- A shelf for goods in a robot's rack, held on all four sides.
- Datum: the centre of the opening between the rack's rails, 642 x 380 mm. A post stands at each corner of the opening, just outside it, in line with the rails.
- Gaskets in the rails grip the shelf's edges: gap 3.4 mm, depth 5.5 mm beyond the opening.
- Load: 85 kg spread over one shelf, with the robot braking and cornering. Goods are pushed across it daily.
- At one corner of the opening a 5.4 mm cable runs upright, 7 mm in from both sides.
- It should look white, and the three levels should share one part.
- Volume: 1,500 a year.

Since the gaskets hold every edge, a flat sheet will do, without folds or screws. It is laser cut from 3 mm 6061-T6 and powder coated white; the coating brings it to about 3.15, which still enters the 3.4 gap.

With 834 N spread over the opening, plate bending gives a sag of about 3.6 mm and 30 MPa. White acrylic of the same thickness would need no coat, but it is over twenty times less stiff.

The sheet is 652 x 390 overall and reaches 5 mm into each gasket, 0.5 short of the bottom, so it never jams. Its corners are notched to pass the posts with 0.5 mm.

At one corner a further notch, 15 x 15 from the opening's corner with a 5 mm radius, lets the cable through. Every shelf has it, so all levels take the same part.

The part in CadQuery (millimetres):

```python
"""Rack shelf."""

import cadquery as cq

PAD_Y = 205
PROFILE = 30
RACK_X = 336
SHEET_T = 3
SHEET_GRIP = 5
LONG_RAIL, END_RAIL = 2 * RACK_X - PROFILE, 2 * PAD_Y - PROFILE
length = LONG_RAIL
width = END_RAIL
cable_way = 15

sheet = (
    cq.Workplane("XY")
    .rect(length + 2 * SHEET_GRIP, width - 1)
    .extrude(SHEET_T)
    .union(
        cq.Workplane("XY")
        .rect(length - 1, width + 2 * SHEET_GRIP)
        .extrude(SHEET_T)
    )
)

if cable_way:
    notch = (
        cq.Workplane("XY", origin=(-length / 2, -width / 2, 0))
        .rect(2 * cable_way, 2 * cable_way)
        .extrude(SHEET_T)
        .edges("|Z")
        .fillet(5)
    )
    sheet = sheet.cut(notch)

result = sheet
```
